- Right half of a 0.3 kg indoor toy's head; survives 0.85 m drops; lets sound and infrared out. 100,000 a year.
- Datum (x, y, z), mm: behind wheel axis, above floor, right of centre plane.
- Left half: meets at z = 0; 2.3 mm screws at (1, 128), (47, 109.5), seats z = 20.
- Chassis: oval 99 × 55 about (14.5, 48), rising rearward 37°; 2.3 mm screws at (3, 82), (38, 91), z = 22. Wheel: radius 32 about (0, 32), beyond z = 31.
- Face: lens 75 × 101 at (−24.5, 92), leaning back 12°; mask notches 18 above and below, from z = 34.
- Spikes 11, 10.5, 9.5 across at (0.3, 136.1), (17, 131), (35.6, 125.3), leaning back 17°; brim 18 wide.
- Battery box: ears 10 × 1.3 at (52.4, 97.5), to z = 29; door 44 × 24.
- Speaker: 28 × 5 at (21.8, 112.8), front z = 26; clamp screws 20 either side, falling rearward 24°, z = 19.
- Infrared board: (17.6, 92.8, 30), falling 12°; screw 9.5 ahead, with the holder's 1.3 mm flange between board and boss; pin 10.5 behind.

Nearly every neighbour is fixed or slid in square to the centre plane, so the mould opens that way too. The piece is ABS, injection moulded, with a 1.6 mm wall.

- Openings for face, spikes and battery door all run out at the seam. Each half carries half of them, and none needs a slide.
- A tongue 0.8 mm high along the seam enters the left half and keeps the two skins level.
- Screw bosses are 4.8 mm across with 1.8 mm cored pilots, and stand up from the shell to the given seats.
- Ribs key the face and carry the spikes' brim. They stay thinner than the wall, to limit sink marks. Those for the face are 1.1 mm thick at the tip. The two for the spikes are some 34 mm deep: the same tip with 0.6° of draft a side would bring them to 1.8 mm at the side wall, and they would show outside. So they are 0.8 mm thick at the tip, with 0.25° a side, which gives 1.1 mm at the root. With so little draft, the mould's steel must be polished there to let them go.
- The slots for brim and battery box have lead-ins. The left half has the same slots, and must find several pieces together as it closes.
- The speaker sits in a ring behind three slots. Each slot has a floor with a slit only 1 mm wide, which passes sound but not a finger.
- A separate 8 × 2 mm slot serves the infrared pair.
- The lower edge is arched over chassis and wheel. Drop strength is to be tested.

The part in build123d (millimetres):

```python
"""Head right. Drawn with z to the right of the centre plane, then mirrored at the end: the finished solid lies at negative z."""

import functools
import math
from build123d import *

ADD, CUT, CLIP = Mode.ADD, Mode.SUBTRACT, Mode.INTERSECT
WALL, THIN, RIB, DRAFT = 1.6, 1.3, 1.1, 0.6
LIP, LIP_DEPTH, LIP_PLAY = 0.8, 0.85, 0.1  # lap joint along the centre seam
SCREW_L = 8
PILOT = 1.8
BOSS = 4.8
PLAY = 0.3  # round whatever lies in a slot or pocket
LEAD = 0.5
FACE_AT, FACE_TILT = (-24.5, 92), 12
LENS_W, LENS_H, LENS_FULL = 75, 101, 4.1
SEAM = 5.4
MASK_AT = 7.4
FACE_KEYS, KEY_TIP, KEY_DEPTH = (-18, 18), 34, 6  # two ribs of each head half carry the face in notches of the mask
FAN, CHEEK = 95, 54
HEAD_ROWS = [(0, 149.2, 40.8, 4.2), (8, 150, 41, 4.3), (16, 152, 40.4, 4.4), (24, 154.5, 38.7, 4.6),
             (30, 154.5, 36.7, 4.8), (35, 148, 34.6, 5), (40, 136, 32, 5.1), (46, 119, 28.6, 5.4)]
HEAD_LEAN, HEAD_OUT, HEAD_FLOOR, ARCH_EDGE, CHEEK_END = 1, 45, 46.5, 1.2, 54.5
ARCH = [(-33, 40), (-26, 53.5), (-18.5, 61), (-10, 66.5), (2, 74.3), (14, 80.4), (26, 84.2), (37, 85.2), (47, 83.4), (57, 80.3), (75, 76)]
VENT_DEPTH, VENT_UP, VENT_PITCH, VENT_W, VENT_L = 41, 29.5, 7, 2.4, (14.5, 20.5, 14.5)
VENT_FLOOR, VENT_SLIT = 1.8, 1
EAR_UP, EAR_SLOT, PINHOLE, PINHOLE_OFF = 9.5, (8, 2), 1.2, 3.1
HEAD_SCREWS, HEAD_JOINT = [(1, 128), (47, 109.5)], 20
NECK_SCREWS = [(3, 82), (38, 91)]
SPEAKER_D = 28
SPEAKER_H = 5
SPEAKER_Z = 26
CLAMP_R = 20
CLAMP_TURN = -12
PAD_T = 3
PAD_SQUEEZE = 1
CLAMP_Z = SPEAKER_H + PAD_T - PAD_SQUEEZE
SENSOR_Z = 30
SENSOR_SCREW = -9.5
SENSOR_PEG = 10.5
PEG_D = 2
STRIP_AT, STRIP_TILT = (17, 131), 17
SPIKES = [(-17.5, 14.5, 11), (0, 15, 10.5), (19.5, 13, 9.5)]
STRIP = (53, 13)
STRIP_DEPTH = 3.6
STRIP_BRIM = 18
STRIP_RIBS, LEDGE_H, LEDGE_TIP = (-4, 24), 6.5, 2.5
LEDGE_W, LEDGE_DRAFT = 0.8, 0.25  # deep ribs, on polished steel: 1.1 thick at the side wall
BAY_AT = (53, 97.5)
BAY = (42, 21)
BAY_WALL = 1.9
DOOR = (44, 24)
BAY_EAR = 10
BAY_REACH = 29
NECK_W = 22


def turned(origin, angle, point):
    """A point of a sketch that lies at origin, turned by angle."""
    c, s = math.cos(math.radians(angle)), math.sin(math.radians(angle))
    return origin[0] + point[0] * c - point[1] * s, origin[1] + point[0] * s + point[1] * c


def on_head(depth, up):
    return turned(FACE_AT, -FACE_TILT, (depth, up))


def on_strip(along, up):
    return turned(STRIP_AT, -STRIP_TILT, (along, up))


SPEAKER_AT = on_head(VENT_DEPTH, VENT_UP + 0.5)
SIDE = Plane.YZ.location
BAY_PLACE = Plane((0, *BAY_AT), (-1, 0, 0), (0, 1, 0)).location


def slope(height, angle=DRAFT):
    return abs(height) * math.tan(math.radians(angle))


def level(z):
    return Plane.XY.offset(z)


def post(places, d, z0, z1, mode=ADD, draft=DRAFT):
    """Bosses, pegs or holes: d across at z0, widening toward z1."""
    radii = (d / 2, d / 2 + slope(z1 - z0, draft))[::1 if z1 > z0 else -1]
    with Locations(*[(*p, (z0 + z1) / 2) for p in places]):
        Cone(*radii, abs(z1 - z0), mode=mode) if draft else Cylinder(d / 2, abs(z1 - z0), mode=mode)


def hole(places, d, z0, z1):
    post(places, d, z0, z1, CUT, 0)


def peg(places, d, tip, root, lead=LEAD, draft=DRAFT):
    """Pegs with a chamfered tip."""
    neck = tip + math.copysign(lead, root - tip)
    post(places, d - 2 * slope(lead, 40), tip, neck, draft=40)
    post(places, d, neck, root, draft=draft)


def rib(at, size, z0, z1, mode=ADD, turn=0, draft=DRAFT):
    """A rib or pocket: size at z0, widening toward z1."""
    ends = [Pos(*at, z) * Rot(0, 0, turn) * Face.make_rect(size[0] + grow, size[1] + grow) for z, grow in ((z0, 0), (z1, 2 * slope(z1 - z0, draft)))]
    loft(ends, ruled=True, mode=mode)


def funnel(at, size, z, lead=LEAD, turn=0):
    """The lead-in of a slot that opens at z, and runs up."""
    rib(at, size, z + lead, z - 0.05, CUT, turn, 45)


def oblong(at, size, z0, z1, mode=ADD, turn=0, draft=DRAFT):
    """The same with round ends."""
    with BuildSketch(level(z0), mode=Mode.PRIVATE) as small:
        with Locations(at):
            SlotOverall(*size, rotation=turn)
    extrude(small.sketch, amount=z1 - z0, taper=-draft, mode=mode)


def rounded(points, radius, z=0, grow=0):
    """A polygon with round corners, as a face at height z."""
    with BuildSketch(level(z), mode=Mode.PRIVATE) as sketch:
        Polygon(*points, align=None)
        fillet(sketch.vertices(), radius)
        if grow:
            offset(amount=grow)
    return sketch.sketch.face()


def squircle(angle, full):
    """A point of the unit outline between a circle (full = 2) and a square."""
    c, s = math.cos(angle), math.sin(angle)
    r = (abs(c) ** full + abs(s) ** full) ** (-1 / full)
    return r * c, r * s


def head_row(angle):
    """Reach, half width and fullness at any angle, on smooth curves through the rows."""
    k = min(max(sum(row[0] <= angle for row in HEAD_ROWS) - 1, 0), len(HEAD_ROWS) - 2)
    a, b = HEAD_ROWS[k], HEAD_ROWS[k + 1]
    before, after, step = HEAD_ROWS[max(k - 1, 0)], HEAD_ROWS[min(k + 2, len(HEAD_ROWS) - 1)], b[0] - a[0]
    t = (angle - a[0]) / step
    return [(1 + 2 * t) * (1 - t) ** 2 * a[i] + t * t * (3 - 2 * t) * b[i]
            + step * t * (1 - t) * ((1 - t) * (b[i] - before[i]) / (b[0] - before[0]) - t * (after[i] - a[i]) / (after[0] - a[0])) for i in (1, 2, 3)]


def head_section(angle, inset, past):
    reach, half, full = head_row(angle)
    steep = math.hypot(1, (head_row(angle + 0.5)[0] - head_row(angle - 0.5)[0]) / math.radians(1) / reach)
    heights, lean = (reach - FAN - inset * steep, CHEEK - inset), slope(steep, HEAD_LEAN)
    start, front = -past / (half - inset), (1 - angle / HEAD_ROWS[-1][0]) ** 3
    points = []
    for i in range(21):
        up, out = squircle(start + (math.pi - 2 * start) * i / 20, full)
        z = out * (half - inset) if 0 < i < 20 else -past
        r = FAN + up * (heights[up < 0] - lean * z)
        depth = SEAM + r * math.sin(math.radians(angle)) + front * (0.95 * inset + slope(1) * z)
        points.append(Vector(*on_head(depth, r * math.cos(math.radians(angle)) - FAN), z))
    return Wire([Edge.make_spline(points, parameters=list(range(21))), Edge.make_line(points[-1], points[0])])


@functools.cache
def head_skin(inset=0, past=0):
    """Half of the head as a solid, inset from the outside, and reaching past the centre seam."""
    return Solid.make_loft([head_section(HEAD_ROWS[-1][0] * k / 20, inset, past) for k in range(21)])


@functools.cache
def head_arch(lift=0):
    """What is cut from under the head to clear the waist and the wheel."""
    def outline(z):
        curve = [Vector(x, y + lift + slope(z, 0.8), z) for x, y in ARCH]
        rest = [curve[-1], Vector(ARCH[-1][0], 0, z), Vector(-45, 0, z), Vector(-45, ARCH[0][1], z), curve[0]]
        return Wire([Edge.make_spline(curve), *(Edge.make_line(a, b) for a, b in zip(rest, rest[1:]))])
    return Solid.make_loft([outline(0).moved(Pos(0, 0, -3)), outline(HEAD_OUT)], ruled=True)


def door_outline(grow, z):
    x, y = DOOR[0] / 2, DOOR[1] / 2
    return rounded([(x, -y + slope(x)), (x, y - slope(x)), (0, y), (-x, y - slope(x)), (-x, -y + slope(x)), (0, -y)], 2.5, z, grow)


@functools.cache
def head_notches():
    """Openings that the two halves share: face, spikes and battery door."""
    with BuildPart() as cuts:
        half, high = LENS_W / 2 - 0.6, LENS_H / 2 - 0.6
        def opening(depth):
            units = [squircle(-0.08 + (math.pi + 0.16) * i / 24, LENS_FULL) for i in range(25)]
            points = [Vector(*on_head(depth, up * (high - slope(1, HEAD_LEAN) * out * half)), out * half) for up, out in units]
            return Face(Wire([Edge.make_spline(points), Edge.make_line(points[-1], points[0])]))
        loft([opening(SEAM - 1), opening(SEAM + 3)], ruled=True)
        for along, _, d in SPIKES:
            with BuildSketch(Plane((*on_strip(along, 0), 0), z_dir=(*turned((0, 0), -STRIP_TILT, (0, 1)), 0))):
                Circle(d / 2 + 0.15)
            extrude(amount=8)
        extrude(door_outline(0, 6.5).moved(SIDE.inverse() * BAY_PLACE), amount=12, dir=(1, 0, 0))
    return cuts.part


def vents():
    return [(VENT_UP + (k - 1) * VENT_PITCH, length) for k, length in enumerate(VENT_L)]


def pilots(places, mouth, floor):
    """Cored holes for the tapping screws."""
    post(places, PILOT - 2 * slope(floor - mouth) / 3, floor, mouth, CUT)


@functools.cache
def head_fittings():
    """What both halves have inside: the vents' floors, and the seats for chassis, face, spikes, battery box and sensor."""
    with BuildPart() as inside:
        for up, length in vents():
            oblong(on_head(VENT_DEPTH, up), (length + 2 * RIB - 0.2, VENT_W + 2 * RIB - 0.2), 30, HEAD_OUT, turn=-FACE_TILT, draft=1)
        add(head_skin(WALL, 2).moved(Pos(0, 0, WALL - VENT_FLOOR - RIB)), mode=CUT)
        post(NECK_SCREWS, BOSS, NECK_W, HEAD_OUT)
        for x, y in NECK_SCREWS:
            rib((x, y + 1), (THIN, 9), NECK_W + 2, HEAD_OUT)
        pilots(NECK_SCREWS, NECK_W, NECK_W + 14)
        for up in FACE_KEYS:
            rib(on_head(MASK_AT + 0.15 + KEY_DEPTH / 2, up), (KEY_DEPTH, RIB), KEY_TIP, HEAD_OUT, turn=-FACE_TILT)
            rib(on_head(MASK_AT, up), (2, RIB + 2 * slope(3)), KEY_TIP + 3, HEAD_OUT, turn=-FACE_TILT)
        for along in STRIP_RIBS:
            brim = on_strip(along, THIN / 2 - STRIP_DEPTH)
            rib(on_strip(along, -STRIP_DEPTH - LEDGE_H / 2), (LEDGE_W, LEDGE_H), LEDGE_TIP, HEAD_OUT, turn=-STRIP_TILT, draft=LEDGE_DRAFT)
            rib(on_strip(along, 2), (LEDGE_W + 2 * slope(STRIP[1] / 2 + PLAY - LEDGE_TIP, LEDGE_DRAFT), 12), STRIP[1] / 2 + PLAY, HEAD_OUT, turn=-STRIP_TILT, draft=LEDGE_DRAFT)
            rib(brim, (3, THIN + PLAY - 0.1), (STRIP_BRIM + PLAY) / 2, 0, CUT, -STRIP_TILT)
            funnel(brim, (3, THIN + PLAY), LEDGE_TIP, 1, -STRIP_TILT)
            funnel(on_strip(along, THIN - STRIP_DEPTH - 0.45), (3, 1.1), STRIP[1] / 2 + PLAY, 0.7, -STRIP_TILT)
        ear, slot, wall = (BAY_AT[0] - THIN / 2, BAY_AT[1]), (THIN + PLAY - 0.1, BAY_EAR + PLAY - 0.1), BAY[0] / 2 + BAY_WALL + PLAY
        rib((BAY_AT[0] - THIN - PLAY - 2, BAY_AT[1]), (4, THIN), 3, HEAD_OUT)  # backs the battery box, and guides it to its slot
        funnel(ear, slot, 3, 1.8)
        rib(ear, (THIN + 2 * PLAY + 2 * RIB, BAY_EAR + 2 * PLAY + 2 * RIB), wall, HEAD_OUT)
        rib(ear, slot, BAY_REACH + 2, 20, CUT)
        funnel((ear[0] + LEAD / 2 + 0.1, ear[1]), (slot[0] - LEAD, slot[1] + 0.1), wall, 0.6)
        screw, pin = [on_head(VENT_DEPTH + SENSOR_SCREW, EAR_UP)], [on_head(VENT_DEPTH + SENSOR_PEG, EAR_UP)]
        post(screw, BOSS, SENSOR_Z + THIN, HEAD_OUT)
        pilots(screw, SENSOR_Z + THIN, SENSOR_Z + SCREW_L)
        post(pin, PEG_D + 1.4, SENSOR_Z, HEAD_OUT)
        peg(pin, PEG_D, SENSOR_Z - 2, SENSOR_Z, draft=0)
        add(head_skin(LIP_DEPTH, 2), mode=CLIP)
    return inside.part


@functools.cache
def vent_recesses():
    with BuildPart() as recesses:
        for up, length in vents():
            oblong(on_head(VENT_DEPTH, up), (length, VENT_W), 30, HEAD_OUT, turn=-FACE_TILT, draft=0)
        add(head_skin(WALL, 2).moved(Pos(0, 0, WALL - VENT_FLOOR)), mode=CUT)
    return recesses.part


@functools.cache
def head_room():
    """The hollow of the head: open over the chassis, with a floor behind it."""
    with BuildPart() as floor:
        rib((HEAD_FLOOR + 20, 80), (40, 40), -4, HEAD_OUT)
        add(head_arch(WALL), mode=CLIP)
    with BuildPart() as room:
        add(head_skin(WALL, 2))
        add(floor.part, mode=CUT)
    return room.part


def clamp_screws():
    return [turned(SPEAKER_AT, CLAMP_TURN - FACE_TILT, (s * CLAMP_R, 0)) for s in (-1, 1)]


def head_half(own, tongue):
    depth = LIP_DEPTH if tongue else LIP_DEPTH - LIP_PLAY
    with BuildPart() as lip:
        add(head_skin(depth, LIP if tongue else 2))
        split(bisect_by=level(LIP + LIP_PLAY), keep=Keep.BOTTOM)
        add(head_arch(depth), mode=CUT)
    with BuildPart() as seats:
        add(own)
        add(head_skin(WALL - 0.4, 2), mode=CLIP)
    with BuildPart() as half:
        add(head_skin())
        add(head_arch(), mode=CUT)
        fillet(half.edges().sort_by(SortBy.LENGTH)[-1], ARCH_EDGE)
        add(lip.part, mode=ADD if tongue else CUT)
        add(head_room(), mode=CUT)
        add(head_notches(), mode=CUT)
        rib((FACE_AT[0], CHEEK_END - 10), (20, 20), 25, HEAD_OUT, CUT)  # the cheek ends blunt, not in a feather edge
        add(head_fittings())
        for up, length in vents():  # a slit along the top of each vent lets the sound through
            rib(on_head(VENT_DEPTH, up + (VENT_W - VENT_SLIT) / 2 - 0.05), (length - VENT_W, VENT_SLIT), 33, HEAD_OUT, CUT, -FACE_TILT, 0)
        add(seats.part)
        add(vent_recesses(), mode=CUT)
        oblong(on_head(VENT_DEPTH, EAR_UP), EAR_SLOT, 36, HEAD_OUT, CUT, -FACE_TILT, 0)
        hole([on_head(VENT_DEPTH, EAR_UP + s * PINHOLE_OFF) for s in (-1, 1)], PINHOLE, 36, HEAD_OUT)
    return half.part


centre = [SPEAKER_AT]
with BuildPart() as own:  # speaker seat and screw bosses
    post(centre, SPEAKER_D + 0.1 + 2 * RIB, SPEAKER_Z - 2.5, HEAD_OUT, draft=1)
    post(centre, SPEAKER_D - 1.8, HEAD_OUT, SPEAKER_Z, CUT, 1)
    post(centre, SPEAKER_D + 0.2, SPEAKER_Z, SPEAKER_Z - 3, CUT, 1)
    post(clamp_screws(), BOSS, SPEAKER_Z - CLAMP_Z, HEAD_OUT)
    pilots(clamp_screws(), SPEAKER_Z - CLAMP_Z, SPEAKER_Z + 5)
    post(HEAD_SCREWS, BOSS, HEAD_JOINT, HEAD_OUT)
    pilots(HEAD_SCREWS, HEAD_JOINT, HEAD_JOINT + 12)
half = head_half(own.part, tongue=True)
with BuildPart() as head:
    add(half)
    mirror(about=Plane.XY, mode=Mode.REPLACE)

result = head.part
```
